Design the former for a 24 V AC valve coil: 1,500 turns of 0.236 mm enamelled wire. Its axis is the datum.

It fits between the legs of a steel yoke, 25.34 mm apart inside. The yoke's back passes 13.2 mm above the axis. A guide tube 10 mm across, holding plunger and core, goes through the middle and must slide out for service.

After winding, glass-filled flame-retardant nylon is moulded round everything under pressure, while steel pins shut the bore. That casing is 25.6 mm wide at the axis, and it has to cover the former on both sides.

The wire's start lies at the bottom of the winding and has to come out at the rim without touching the later layers, as the full voltage stands between them.

The coil gives off about 2 W in up to 50 °C. We wind 30,000 a year.

I mould the bobbin in PA6-GF30 V0. It insulates, does not feed a flame, and is the same kind of nylon as the casing that is moulded round it.

It is 25.34 mm long and so fills the yoke. The bore is 10.2 mm in the middle and opens to 10.4 mm at the ends, because two mould pins meet there; the 10 mm tube slides through. The hub is 12.2 mm outside. Its wall of about 1 mm keeps the wire close to the iron, so each turn is short.

The cheeks are 1.2 mm thick at the hub and 23.2 mm across, which leaves the casing 1.2 mm each side. Wound to 22.6 mm, the room is 22.9 x 5.2 = 119 mm². The copper takes 66 mm² of it, and enamel and gaps have the rest.

A slot 1.2 mm wide and up to 0.4 mm deep runs up the inside of one cheek to its rim. The wire's start lies in it, clear of the layers.

CAD program (build123d, mm):

```python
"""Bobbin, drawn on end: its axis is z, its middle is at z = 0, and the yoke's back lies toward -x."""

import math
from build123d import *

DRAFT = 1
BORE_DRAFT = 0.5
COIL_L = 35.5
COIL_BORE = 10.2
COVER = 2.8
YOKE_T = 2.28
YOKE_L = COIL_L - 2 * COVER
LEAD_W = 1.2
START_SLOT = 0.4
BOBBIN_L = YOKE_L - 2 * YOKE_T
BOBBIN_D = 12.2
CHEEK_D = 23.2
CHEEK_T = 1.2
POLES = [(6, -5.5), (6, 5.5)]
BACK = Rot(0, -90, 0)


def lean(length, angle=DRAFT):
    return length * math.tan(math.radians(angle))


def revolved(*points):
    """The solid of an outline of (radius, z), turned about z."""
    with BuildPart() as solid:
        with BuildSketch(Plane.XZ):
            Polygon(*points, align=None)
        revolve(axis=Axis.Z)
    return solid.part


def pin(at, way, d, length, draft=0, point=False):
    """The room that a core pin, a flat drill or a pointed drill leaves."""
    tip = length + point * lean(d / 2, 31)
    return Plane(at, z_dir=way) * revolved((0, 0), (d / 2, 0), (d / 2 - lean(length, draft), length), (0, tip))


def winding_room(outside):
    half = BOBBIN_L / 2 - CHEEK_T
    rim = half + lean((outside - BOBBIN_D) / 2)
    return revolved((BOBBIN_D / 2, -half), (outside / 2, -rim), (outside / 2, rim), (BOBBIN_D / 2, half))


def start_lead():
    """The wire's start comes up a slot in the cheek, clear of the layers, and runs back over their tape."""
    x = POLES[0][0]
    with BuildPart() as lead:
        with Locations((x, BOBBIN_D / 2 + 0.1, 0)):
            Box(BOBBIN_L / 2 - CHEEK_T + START_SLOT - x, LEAD_W, 10, align=Align.MIN)
    return lead.part


half = BOBBIN_L / 2
with BuildPart() as bobbin:
    Cylinder(CHEEK_D / 2, BOBBIN_L)
    add(winding_room(CHEEK_D + 1), mode=Mode.SUBTRACT)
    add(BACK * start_lead(), mode=Mode.SUBTRACT)
    for side in (-1, 1):
        add(pin((0, 0, 0), (0, 0, side), COIL_BORE, half, -BORE_DRAFT), mode=Mode.SUBTRACT)

result = bobbin.part
```
